Powder enters a drone's spray lance through the plug that closes its rear end. Distances run forward from the rear end of the lance's outer tube.

- The plug screws into a sleeve 30 mm across, whose rear face is at -20. It has an M27 x 1 thread from -20 to -10, and a 24 mm sealing bore from -6.5 on.
- It seals with an O-ring 21.5 x 1.5.
- When the lance is closed, its inner stage comes back to 1.
- The hose has a G1/4 stud, 10 mm long, with a 9 mm bore.
- Nitrogen and powder at 12 bar, 18 at most.
- Dealers take the plug out with a spanner to clean the lance.
- 200 a year.

It is a turned part in 6061-T6, with two flats milled 27 mm apart for the spanner. The flange seats on the sleeve's rear face, so the depth is always the same: the nose ends at -1, 2 mm short of the closed stage.

The O-ring sits near the nose, ahead of the thread, so powder stays off the thread in use. Its groove leaves 1.25 mm for the 1.5 mm cord, a squeeze of 17%. The nose is 23.9 mm across, 0.1 under the bore.

At 18 bar the plug is pushed back with 814 N, little for 7 mm of M27 thread.

The port is drilled 11.8 mm right through, the tapping size for G1/4, so one drill does both jobs and the passage is wider than the hose's 9 mm. The thread is 12 mm deep for the 10 mm stud.

The model, in build123d:

```python
"""Breech plug."""

from functools import cache
from build123d import *

G_QUARTER = 13.157
BOND = 0.1  # play of the nose in the sleeve's bore, across the diameter
LANCE_D = (26, 21, 16, 11)
LANCE_WALL = 1
SEAL_S = -4
SEAL_W = 2
SEAL_DEPTH = 1.25
BREECH_D = 30
BREECH_BACK = -20
BREECH_BORE = LANCE_D[0] - 2 * LANCE_WALL
BREECH_THREAD = 27
PLUG_BACK = -26
PLUG_FLATS = 27
PLUG_RELIEF = 25.4
PLUG_THREAD = (-18, -10.5)
PLUG_NOSE = (BREECH_BORE - BOND) / 2
PLUG_PORT = -14
PLUG_OUTLINE = [(G_QUARTER / 2, PLUG_BACK), (BREECH_D / 2 - 1, PLUG_BACK), (BREECH_D / 2, PLUG_BACK + 1), (BREECH_D / 2, BREECH_BACK), (PLUG_RELIEF / 2, BREECH_BACK),
                (PLUG_RELIEF / 2, PLUG_THREAD[0]), (BREECH_THREAD / 2, PLUG_THREAD[0]), (BREECH_THREAD / 2, PLUG_THREAD[1] - 0.8), (PLUG_RELIEF / 2, PLUG_THREAD[1]), (PLUG_NOSE, PLUG_THREAD[1]),
                (PLUG_NOSE, SEAL_S - SEAL_W / 2), (BREECH_BORE / 2 - SEAL_DEPTH, SEAL_S - SEAL_W / 2), (BREECH_BORE / 2 - SEAL_DEPTH, SEAL_S + SEAL_W / 2), (PLUG_NOSE, SEAL_S + SEAL_W / 2),
                (PLUG_NOSE, -1.5), (PLUG_NOSE - 0.5, -1), (5.9, -1), (5.9, PLUG_PORT), (G_QUARTER / 2, PLUG_PORT)]


def turned(outline, about=Axis.Z, mode=Mode.ADD):
    """Revolves a closed outline of (radius, length) points."""
    with BuildSketch(Plane.XZ) as section:
        Polygon(*(outline if about == Axis.Z else [(x, r) for r, x in outline]), align=None)
    revolve(section.sketch, about, mode=mode)


def block(xs, ys, zs, mode=Mode.ADD):
    with Locations((min(xs), min(ys), min(zs))):
        Box(*(abs(b - a) for a, b in (xs, ys, zs)), align=Align.MIN, mode=mode)


@cache
def make_breech_plug():
    with BuildPart() as plug:
        turned(PLUG_OUTLINE)  # the port is G1/4
        block((-BREECH_D, BREECH_D), (-PLUG_FLATS / 2, PLUG_FLATS / 2), (PLUG_BACK, 0), Mode.INTERSECT)
    return plug.part


result = make_breech_plug()
```
